- Job: pass 0.16 N m at stall from a brass wheel to a larger gear beside it.
- Datum: lower end, on a thrust face.
- Brass wheel: 4.5 mm bore, 2 mm thick from the datum up.
- Driven gear: 33 teeth, module 0.4, 20°, no shift, axis 8.75 mm away, from 2.45 to 4.65 mm up. The ratio is 3.3:1.
- A bronze running bush, 2.22 mm across and 4.65 mm long, is pressed inside. It turns on a fixed pin.
- A fixed thrust face lies 4.8 mm above the datum.
- The axes stand in moulded plastic and may be 0.1 mm off.
- Greased; one per unit, 30,000 a year.

At 3.3:1 the pinion has ten teeth, and each works 3.3 times as often as a tooth of its mate. The force is 0.16 / 0.002 = 80 N on 2.2 mm of face, a unit load of 80 / (2.2 × 0.4) = 91 MPa. Heat-treated 42CrMo4 bar, about 30 HRC, takes that and can still be hobbed.

A shift of +0.25 thickens the roots and gives a tip of 5.0 mm. The root circle is 3.2 mm, so a 2.2 mm bore for the bush leaves 0.5 mm of steel.

The pinion is 4.65 mm long, with 0.15 mm of end play. Over the first 2 mm the teeth are turned down to 4.55 mm. They press into the brass 0.05 mm tight and drive it like a knurl, against a step. The teeth are thinned by 0.02 mm, as a share of the backlash that the moulded centres need. The shift gives the rest. With the axes 0.1 mm too close the flanks need 0.08 mm. At a shift of +0.4, which fills the 8.75 mm between the axes, this pinion and its mate, which is thinned by 0.03 mm, would give only 0.05 mm. Tips and roots would then meet too, by 0.01 mm, and the gears could jam. At +0.25 the hob goes 0.06 mm deeper, which thins the teeth by another 0.04 mm. That makes 0.09 mm in all, and tips and roots stay 0.05 mm apart. With the axes 0.1 mm too far apart the contact ratio is still 1.09.

The model, in CadQuery:

```python
"""Second pinion."""

import math
import cadquery as cq

PLAY = 0.05
EDGE = 0.1
BACKLASH, STEEL_BACKLASH, BRASS_BACKLASH, PRESSURE_ANGLE = 0.04, 0.02, 0.03, 20
# This pinion, in the third stage, has 0.15 less shift than fills its centres, which may be moulded 0.1 too close
STAGES = [(0.3, (10, 0.4, 0), (53, -0.4, BACKLASH), 0.8), (0.3, (10, 0.4, 0), (48, -0.23, BACKLASH), 1.1),
          (0.4, (10, 0.25, STEEL_BACKLASH), (33, 0, BRASS_BACKLASH), 2.2), (0.5, (10, 0.4, STEEL_BACKLASH), (31, 0.3, BRASS_BACKLASH), 4.2)]
PINION = [dict(module=m, teeth=z, shift=x, backlash=b, pressure_angle=PRESSURE_ANGLE) for m, (z, x, b), _, _ in STAGES]
FACE = [stage[3] for stage in STAGES]
PAD_H = 0.2
GEAR_GAPS = (0.55, 0.45, 0.4)
RUNNING_BORE = 1.53  # reamed last, once each gear is pressed together
BUSH_SEAT = 2.2
PINION_BORE = [RUNNING_BORE, BUSH_SEAT, BUSH_SEAT]
SEAT_D = [3.2, 4.5, 5.5]  # the bores of wheels 1 to 3
BITE = 0.05  # the pinions' shortened teeth are oversize, and grip like a knurl
BELL_DEPTH = 3.7
BELL_TOP = 2
WHEEL_1_Z = PAD_H
WHEEL_2_Z = WHEEL_1_Z + FACE[0] + GEAR_GAPS[0]
WHEEL_4_Z = WHEEL_2_Z + FACE[1] + GEAR_GAPS[1]
WHEEL_3_Z = WHEEL_4_Z + FACE[3] + GEAR_GAPS[2]
STACK_TOP = WHEEL_3_Z + FACE[2]
PINION_2_Z = WHEEL_2_Z + BELL_DEPTH
PINION_L = [WHEEL_4_Z - PLAY - WHEEL_1_Z, STACK_TOP - PINION_2_Z, STACK_TOP - WHEEL_4_Z]
PINION_SEAT_L = [FACE[0], BELL_TOP, FACE[2]]


def tip_d(gear):
    return gear["module"] * (gear["teeth"] + 2 + 2 * gear["shift"])


def tooth_gaps(length, module, teeth, shift, backlash, pressure_angle):
    """The gaps between involute teeth; a tooth stands on +X."""
    angle, pitch = math.radians(pressure_angle), module * teeth / 2
    base, root, past = pitch * math.cos(angle), pitch - module * (1.25 - shift), pitch + module * (1.05 + shift)
    thick = module * (math.pi / 2 + 2 * shift * math.tan(angle)) - backlash

    def flank(r, side):
        roll = math.acos(min(base / r, 1))
        half = math.pi / teeth - thick / (2 * pitch) - (math.tan(angle) - angle) + (math.tan(roll) - roll)
        return r * math.cos(half), side * r * math.sin(half)

    start = max(base, root)
    middle = start + 0.45 * (past - start)
    gap = cq.Workplane("XY").moveTo(*flank(root, 1))
    if root < base:
        gap = gap.lineTo(*flank(base, 1))
    gap = (
        gap.threePointArc(flank(middle, 1), flank(past, 1))
        .threePointArc((past, 0), flank(past, -1))
        .threePointArc(flank(middle, -1), flank(start, -1))
    )
    if root < base:
        gap = gap.lineTo(*flank(root, -1))
    gap = gap.threePointArc((root, 0), flank(root, 1)).close().extrude(length)
    return [gap.rotate((0, 0, 0), (0, 0, 1), (k + 0.5) * 360 / teeth) for k in range(teeth)]


def turned(points):
    """A turned piece, from the (diameter, height) points of half its section."""
    return cq.Workplane("XZ").polyline([(d / 2, z) for d, z in points]).close().revolve(360, (0, 0, 0), (0, 1, 0))


def through_bore(d, length):
    """A bore that is chamfered at both ends."""
    return turned([(0, 0), (d + 2 * EDGE, 0), (d, EDGE), (d, length - EDGE), (d + 2 * EDGE, length), (0, length)])


def pinion_profile(k):
    """The outside of the pinion of gear k + 1 from its seat on, as (diameter, height)."""
    seat, rim, step, top = SEAT_D[k] + BITE, tip_d(PINION[k + 1]), PINION_SEAT_L[k], PINION_L[k]
    return [(seat - 2 * EDGE, 0), (seat, EDGE), (seat, step), (rim, step), (rim, top - EDGE), (rim - 2 * EDGE, top)]


k = 1

pinion = turned([(0, 0), *pinion_profile(k), (0, PINION_L[k])]).cut(through_bore(PINION_BORE[k], PINION_L[k]))
for gap in tooth_gaps(PINION_L[k], **PINION[k + 1]):
    pinion = pinion.cut(gap)

result = pinion
```
